- Guides a 20 kg battery as it is slid into a robot's cabinet by hand, and keeps it from tipping when half out. One guide stands on each side.
- Datum: middle of the battery's underside when home, on the cabinet floor; y along the slide.
- Battery: 260 mm wide and 360 long. Along each side runs a lip, 14 wide and 15 high, out to x = 144.
- Floor threads, M5: x = 167, y = ±100 and ±130.
- On one guide a catch bracket shares two of these screws. Its foot is 26 mm wide and begins at x = 150.
- The floor is free to x = 200, but for the head of an M10 screw on the catch's side: 60 mm from the middle along the slide, it reaches in to x = 177.
- The battery often arrives a few millimetres off line.
- Steel slides on it at each change of battery.
- 120 a year.

Paint would be scraped off by the battery, so I use 2 mm galvanised sheet and leave it bare. It is laser-cut and bent to a Z: a foot on the floor, a wall at x = 145 and a lip turned over the battery's own lip. The play is 0.7 mm both above and sideways, where the square edge of the battery's lip meets the fold's radius before its top meets the guide's lip or its side the wall. The guide's lip reaches in to x = 132, so it overlaps the battery's by 12 mm and holds it down.

The foot runs out to x = 176, exactly far enough for the catch bracket, and clears the M10 screw's head by 1 mm. Four 5.5 mm holes match the floor.

Wall and lip end in ears, 20 mm long and bent away by 30°. They open the mouth by 10 mm sideways and upward, and so gather a battery that comes in askew. Both ends have ears, so the same piece, turned round, serves the other side.

The part in CadQuery (millimetres):

```python
"""Battery guide. Ears flare its mouth sideways and upward; it has them at both ends, and so serves both sides."""

from math import cos, radians, sin
import cadquery as cq

SKIN = 2  # thickness of the sheet
BEND = 2  # inside radius of the folds
BATTERY = (260, 360, 170)
BATTERY_LIP = 14
BATTERY_LIP_HIGH = 15
GUIDE_X, GUIDE_HALF, GUIDE_FOOT, GUIDE_EAR, GUIDE_FLARE = BATTERY[0] / 2 + BATTERY_LIP + 1, 150, 31, 20, 30
STOP_HOLES = [(17, -15), (17, 15)]
PLUNGER_AT = (GUIDE_X + 5, 115)
GUIDE_SCREWS = [(PLUNGER_AT[0] + x, s * PLUNGER_AT[1] + y) for s in (-1, 1) for x, y in STOP_HOLES]
CLEAR = {2: 2.4, 3: 3.4, 4: 4.5, 5: 5.5, 6: 6.6, 8: 9, 10: 11}


def outline(points):
    """A polygon. A third number rounds that corner."""
    corners = [p[:2] for p in points]
    sketch = cq.Sketch().polygon(corners + corners[:1])
    for x, y, *size in points:
        if size:
            sketch = sketch.reset().vertices(cq.selectors.NearestToPointSelector((x, y, 0))).fillet(size[0])
    return sketch.reset()


def strip(path, t, radius):
    """The section of sheet t thick on the left of a path, with that inside radius at each bend."""
    points = [cq.Vector(*p) for p in path]
    left = [cq.Vector(-(b - a).y, (b - a).x).normalized() for a, b in zip(points, points[1:])]
    near, far = [], []
    for k, p in enumerate(points):
        a, b = left[max(k - 1, 0)], left[min(k, len(left) - 1)]
        q, turn = p + (a + b) * (t / (1 + a.dot(b))), a.cross(b).z
        radii = ((), ()) if abs(turn) < 1e-9 else ((radius + t,), (radius,)) if turn > 0 else ((radius,), (radius + t,))
        near.append((p.x, p.y, *radii[0]))
        far.append((q.x, q.y, *radii[1]))
    return outline(near + far[::-1])


x, lift, lip, root = GUIDE_X, BATTERY_LIP_HIGH + 1, GUIDE_X - BATTERY_LIP + 1, GUIDE_HALF + 3
end, flare = root + GUIDE_EAR * cos(radians(GUIDE_FLARE)), GUIDE_EAR * sin(radians(GUIDE_FLARE))

guide = (
    cq.Workplane("XZ")
    .placeSketch(strip([(lip, lift), (x, lift), (x, 0), (x + GUIDE_FOOT, 0)], SKIN, BEND))
    .extrude(GUIDE_HALF, both=True)
)
side_ears = (
    cq.Workplane("XY", origin=(0, 0, SKIN + BEND))
    .placeSketch(strip([(x + flare, end), (x, root), (x, -root), (x + flare, -end)], SKIN, BEND))
    .extrude(lift - SKIN - 2 * BEND)
)
top_ears = (
    cq.Workplane("YZ", origin=(lip, 0, 0))
    .placeSketch(strip([(-end, lift + flare), (-root, lift), (root, lift), (end, lift + flare)], SKIN, BEND))
    .extrude(x - BEND - lip)
)
guide = guide.union(side_ears).union(top_ears)

for s in (-1, 1):
    corner = (
        cq.Workplane("XY", origin=(lip, s * root, lift))
        .transformed(rotate=(s * GUIDE_FLARE, 0, 0))
        .polyline([(0, s * 3), (7, s * GUIDE_EAR), (0, s * GUIDE_EAR)])
        .close()
        .extrude(SKIN, both=True)
    )
    guide = guide.cut(corner)

guide = guide.cut(cq.Workplane("XY").pushPoints(GUIDE_SCREWS).circle(CLEAR[5] / 2).extrude(SKIN))

result = guide
```
